The output bearing of an exoskeleton's knee or ankle drive must be clamped without play and without being squeezed. This part makes up the difference between the bearing and its seat.

- The bearing's outer ring is 63.5 mm outside and 6.35 mm wide; its end face reaches in to 59.1 mm, where the seal begins.
- The housing's seat is 63.5 mm in bore and nominally 6.61 mm deep, down to a shelf that reaches in to 57 mm.
- A plate screwed to the housing's face clamps the ring. Before tightening, the ring should stand 0.04 mm proud, give or take 0.025 mm.
- Tolerances of seat and ring can make the depth to be filled 0.15 mm smaller or 0.25 mm larger than nominal.
- The fitter measures both pieces at assembly.
- Grease on all sides, no motion, twenty drives a year.

The nominal gap is 6.61 + 0.04 - 6.35 = 0.30 mm, too thin to turn but a common foil gauge. A flat ring cut by laser from 304 foil needs no tool and doesn't rust.

The ring is drawn at 0.3 mm and cut in each thickness from 0.15 to 0.55 mm in steps of 0.05. The nearest of these alone can be 0.025 mm off, which is the whole tolerance on the nip. That would leave nothing for errors in the foil's thickness and in measuring, some 0.01 mm each, and could miss the nip's limits by about 0.02 mm. Half steps would be up to 0.0125 mm off, and with both errors could still miss by 0.0075 mm. So the same ring is also cut at 0.06, 0.07, 0.08, 0.09 and 0.10 mm. One of the first four, laid on a ring of 0.10 mm or more, gives every 0.01 mm between the steps, and the nearest choice is nominally at most 0.005 mm off. The rings are deburred, and the fitter measures them too, a pair pressed together, and picks what comes within 0.015 mm of the depth to be filled. With 0.01 mm for measuring, the nip stays within its 0.025 mm. The lathe can work to an ordinary depth.

Its outside is 63.3 mm, so it drops into the 63.5 mm seat with 0.1 mm all round. Its bore is 59.3 mm. That leaves a 2 mm wide band that covers nearly all of the outer ring's face and stays off the seal.

The model, in build123d:

```python
"""Housing shim."""

from build123d import *

# Drawn at the nominal thickness. The same outline is cut from foils of 0.06 to 0.10 in steps of 0.01,
# and of 0.15 to 0.55 in steps of 0.05; the fitter lays in one ring, or a thin one on another
SHIM_T, SHIM_W, BEARING_NIP = 0.3, 2, 0.04
RETAINER_T = 2.5
ARM_GAP = 0.5
STOP_DEPTH = 8.5
MAGNET_LIFT = 3.5
COVER_RECESS = 1.3


class Stage:
    """The output side of a drive, as it follows from its bearing (bore, outside, width), the housing's bottom and the arm."""

    def __init__(self, bearing, bottom, arm_t, seat_step):
        self.bore, self.outside, self.width = bearing
        self.bottom, self.arm_t, self.stop_t = bottom, arm_t, arm_t + 2 * ARM_GAP
        self.bearing_low = bottom - BEARING_NIP
        self.bearing_top = self.bearing_low + self.width
        self.seat_top = self.bearing_top + SHIM_T
        self.retainer_face = bottom - RETAINER_T
        self.hub_face = self.retainer_face - ARM_GAP
        self.bar_seat = self.hub_face + seat_step
        self.cover_top = self.retainer_face - self.stop_t
        self.hub_end = self.cover_top - COVER_RECESS + MAGNET_LIFT
        self.dowel_length = STOP_DEPTH + RETAINER_T + self.stop_t - 1


LEG_STAGE = Stage((50.8, 63.5, 6.35), bottom=-30, arm_t=5, seat_step=1)  # four-point contact
bore = LEG_STAGE.outside - 0.2 - 2 * SHIM_W

with BuildPart() as foil:
    with BuildSketch():
        Circle(bore / 2 + SHIM_W)
        Circle(bore / 2, mode=Mode.SUBTRACT)
    extrude(amount=SHIM_T)

result = foil.part
```
